- Front of a battery drawer in the side of an indoor vehicle. It closes the opening flush with a 5 thick wall, and people pull the drawer by it: 68 kg on ball slides, with hand pulls of perhaps 200 N.
- Measured from the opening's centreline and the ground, the opening is 224 wide, with its top at 292 and the vehicle's floor at 30.
- Behind it the steel tray ends: 186 wide, 3 thick, from height 35 to 165. The two become one unit.
- A recessed pull sits 21 to the rear of the centreline at height 161. Its flange is 160 x 104 and 2 thick, its body 130 x 74 and 20 deep. Four M4 x 6 screws lie at ±73 and ±45 from its centre.
- Water that gets into the bay must find a way out.
- 300 a year.

To lie flush, the door takes the wall's own thickness: 5 mm S235, laser-cut flat. It can be welded straight to the tray's end and coated with it. That thickness also holds the pull's screws. They reach 4 past the flange into tapped M4 holes, so no nuts sit behind the door. The lower rear hole lies 94 from the centreline at height 116, where the tray's side wall, from 90 to 93, covers 1 mm of it from behind, and a weld would run into its thread. So all four holes are drilled 3.3 and tapped before welding, and the weld on that wall leaves out heights 100 to 132, which keeps it 14 from the hole each way. The other 98 of the wall's 130 mm are ample for a pull of 200 N. No tap gets through that hole afterwards, so plugs keep the coating out of the threads. The program draws the threads as plain holes at their full 4 mm.

The plate is 222 wide and runs from height 31 to 291. That leaves 1 mm all round, enough for a drawer that is guided by ball slides. The corners have radius 3.

The window for the pull is 131 x 75, half a millimetre larger than its body on each side. The flange covers the gap, and the pull's closed pocket keeps hands out of the battery bay. At the lower edge a notch 26 wide and 10 high lets water drain even when the drawer is shut.

The part in build123d (millimetres):

```python
"""Battery door."""

from math import acos, sin, tan
from build123d import *

plate_t = 5
sill_z = 25
bay_x, bay_half, bay_top = -271, 112, 292
floor_top = sill_z + plate_t
door_half = bay_half - 1
pull_at, pull_w, pull_h = (-250, 161), 160, 104
pull_screws = [(sx * (pull_w / 2 - 7), sy * (pull_h / 2 - 7)) for sx in (-1, 1) for sy in (-1, 1)]
CUT = Mode.SUBTRACT
both = (-1, 1)


def outline(points, mode=Mode.ADD):
    """A face in the open sketch through (x, y) or (x, y, corner radius)."""
    corners = []
    for k, point in enumerate(points):
        here, r = Vector(point[:2]), point[2] if len(point) > 2 else 0
        a, b = ((Vector(points[(k + n) % len(points)][:2]) - here).normalized() for n in both)
        half = acos(max(-1, min(1, a.dot(b)))) / 2
        corners.append([here + a * (r / tan(half)), here + (a + b).normalized() * (r / sin(half) - r), here + b * (r / tan(half))] if r else [here])
    with BuildLine() as rim:
        for corner, following in zip(corners, corners[1:] + corners[:1]):
            if len(corner) == 3:
                ThreePointArc(*corner)
            if (following[0] - corner[-1]).length > 1e-6:
                Line(corner[-1], following[0])
    make_face(rim.edges(), mode=mode)


def holes(d, points, mode=CUT):
    with Locations(*points):
        Circle(d / 2, mode=mode)


def patch(x0, x1, y0, y1, r=0, mode=Mode.ADD):
    outline([(x0, y0, r), (x1, y0, r), (x1, y1, r), (x0, y1, r)], mode)


def window(centre, w, h, r=0, mode=CUT):
    patch(centre[0] - w / 2, centre[0] + w / 2, centre[1] - h / 2, centre[1] + h / 2, r, mode)


with BuildPart() as p:
    with BuildSketch():
        patch(-door_half, door_half, floor_top + 1, bay_top - 1, 3)
        window((pull_at[0] - bay_x, pull_at[1]), pull_w - 29, pull_h - 29, 8)
        holes(4, [(pull_at[0] - bay_x + x, pull_at[1] + y) for x, y in pull_screws])  # M4 threads at full width: drilled 3.3 and tapped before the tray is welded on
        window((pull_at[0] - bay_x, floor_top), 26, 22, 4)  # drains the tray
    extrude(amount=plate_t)

result = p.part
```
